This panel covers a floor robot's deck and frames its dust lid and button. Measure from the body's centre, y forward, z up from the deck; the surrounding rim's inner radius is 107.7 mm. The lid behind it is 146.2 mm wide, with its front edge at y -1.6, 11.6 mm corner radii and its top at z 3. The lid's 13 mm arms at x ±52 swing 100 degrees on 3 mm pivots, axis y 9, z -2, which project 3.5 mm each side and lie in seats open upward. The 20 x 14.5 mm button at (0,20.3) has a 22.4 x 16.9 mm flange that must stop at z 0. A 14.4 mm knob stands at (0,104.8). Screws, 2.6 x 8 mm, rise through 1.6 mm webs in 5.8 mm sockets, web tops at z -6.6, at (±83,-40), (±70,3) and (±54,80). Hands press with 20 N; 200,000 are needed yearly.

The top is the face that the customer sees, so all six screws enter from below. I mould it in ABS, with the show face in a polished cavity.

- The plate is 1.6 mm thick with a 1.3 mm skirt, and 3 mm high to lie level with the lid. Its 103.5 mm radius leaves a gutter inside the rim.
- The lid's opening is 1 mm larger all round, and bevelled at the top.
- The button's opening is 20.6 x 15.1 mm, so the flange catches by 0.9 mm on each side. A 0.8 mm bezel surrounds it.
- Four small keepers end 0.2 mm above the lid's pivots and shut them into their open seats. Ribs beside the arm notches back them up.
- The 5.4 mm screw bosses reach down to the webs. Round each one the plate is thinned to 1.2 mm, against sink marks.

The model, in CadQuery:

```python
"""Top panel. Here z = 0 is the floor under the robot, 61 mm below the deck."""

from math import radians, tan
import cadquery as cq

BODY_R = 115
DRAFT = 1
CORE_DRAFT = 0.6
DECK_Z = 61
TOP_Z = 64
PLATE_Z = TOP_Z - 1.6
PANEL_R = 103.5
SKIRT = 1.3
KNOB_AT = (0, 104.8)
SCALLOP_R = 11.6
BUTTON_AT = (0, 20.3)
BUTTON_SIZE = (20, 14.5)
BUTTON_R = 2
BEZEL_SIZE, BEZEL_H = (25, 19), 0.8
LID_X, LID_Y, LID_CORNER, LID_GAP, LID_BEVEL = 73.1, -1.6, 11.6, 1, 0.9
HINGE_Y = 9
HINGE_Z = 59
HINGE_D = 3
ARM_X = 52
ARM_W = 13
PIVOT_L = 3.5
ARMS, KEEPER_PITCH = [(-ARM_X, HINGE_Y), (ARM_X, HINGE_Y)], ARM_W + PIVOT_L
PILOT_D = 2
BOSS_D = 5.4
PANEL_SCREWS, PANEL_BOSS_Z = [(side * x, y) for x, y in ((83, -40), (70, 3), (54, 80)) for side in (-1, 1)], 54.4
PLAY = 0.2


def level(z):
    return cq.Workplane("XY", origin=(0, 0, z))


def lean(height, angle=DRAFT):
    """How far a drafted wall moves over its height."""
    return height * tan(radians(angle))


def boss(points, d, tip, root, draft=DRAFT):
    """Drafted round bosses or core pins, d across at the tip and wider at the root."""
    radii = d / 2 + lean(abs(tip - root), draft), d / 2
    if tip < root:
        radii = radii[::-1]
    cone = cq.Solid.makeCone(*radii, abs(tip - root), pnt=cq.Vector(0, 0, min(tip, root)))
    return cq.Workplane("XY").pushPoints(points).eachpoint(lambda loc: cone.moved(loc))


def rounded(size, radius):
    return cq.Sketch().rect(*size).vertices().fillet(radius)


def lid_outline(z, grow=0):
    x, y, r = LID_X + grow, LID_Y + grow, LID_CORNER + grow
    return (
        level(z)
        .moveTo(-x, -BODY_R - grow)
        .lineTo(x, -BODY_R - grow)
        .lineTo(x, y - r)
        .tangentArcPoint((x - r, y), relative=False)
        .lineTo(-x + r, y)
        .tangentArcPoint((-x, y - r), relative=False)
        .close()
    )


def beside(points):
    """The places on both sides of each arm."""
    return [(x + side * KEEPER_PITCH / 2, y) for x, y in points for side in (-1, 1)]


panel = (
    cq.Workplane("XZ")
    .polyline([(0, DECK_Z), (PANEL_R + 0.1, DECK_Z), (PANEL_R, TOP_Z), (0, TOP_Z)])
    .close()
    .revolve(360, (0, 0, 0), (0, 1, 0))
    .faces(">Z")
    .edges()
    .fillet(0.6)
)
lid_opening = cq.Solid.makeLoft(
    [lid_outline(z, LID_GAP + grow).val() for z, grow in ((DECK_Z, -0.03), (TOP_Z - 1.3, 0), (TOP_Z, LID_BEVEL))],
    True,
)
panel = (
    panel.cut(cq.Workplane(obj=lid_opening))
    .cut(boss([KNOB_AT], 2 * SCALLOP_R - 0.3, DECK_Z, TOP_Z, 3))
    .cut(boss([KNOB_AT], 2 * SCALLOP_R - 0.4, TOP_Z - 0.6, TOP_Z, 45))
)

# hollow underside
depth = PLATE_Z - DECK_Z
notches = [(-ARM_X, LID_Y), (ARM_X, LID_Y)]
hollow = (
    level(DECK_Z)
    .circle(PANEL_R - SKIRT)
    .extrude(depth)
    .cut(lid_outline(DECK_Z, LID_GAP + SKIRT).extrude(depth))
    .cut(level(DECK_Z).center(*KNOB_AT).circle(SCALLOP_R + SKIRT).extrude(depth))
    .cut(level(DECK_Z).center(*BUTTON_AT).placeSketch(rounded(BEZEL_SIZE, 4)).extrude(depth))
    # notches for the lid's arms, between ribs that take their thrust
    .union(level(DECK_Z).pushPoints(notches).rect(KEEPER_PITCH, 6).extrude(depth))
    .cut(level(DECK_Z).pushPoints(beside(notches)).rect(1.3, 2 * (HINGE_Y - LID_Y) + 12).extrude(depth))
)
panel = panel.cut(hollow)

bezel = level(TOP_Z).center(*BUTTON_AT).placeSketch(rounded(BEZEL_SIZE, 4.2)).extrude(BEZEL_H, taper=10)
button_hole = (
    level(DECK_Z)
    .center(*BUTTON_AT)
    .placeSketch(rounded((BUTTON_SIZE[0] + 0.6, BUTTON_SIZE[1] + 0.6), BUTTON_R + 0.3))
    .extrude(5, taper=-DRAFT)
)
panel = panel.union(bezel).cut(button_hole).faces(">Z").edges().fillet(0.7)

# cored into the plate and moated against sink marks
panel = (
    panel.cut(boss(PANEL_SCREWS, BOSS_D + 2, PLATE_Z + 0.4, PLATE_Z, 30))
    .union(boss(PANEL_SCREWS, BOSS_D, PANEL_BOSS_Z, PLATE_Z + 0.4))
    .cut(boss(PANEL_SCREWS, PILOT_D - 0.1, PLATE_Z + 0.4, PANEL_BOSS_Z, CORE_DRAFT))
)

# keepers over the lid's pivots
keepers = (
    level(DECK_Z)
    .pushPoints(beside(ARMS))
    .rect(1.2, 2.4)
    .extrude(HINGE_Z + HINGE_D / 2 + PLAY - DECK_Z, taper=DRAFT)
)

result = panel.union(keepers)
```
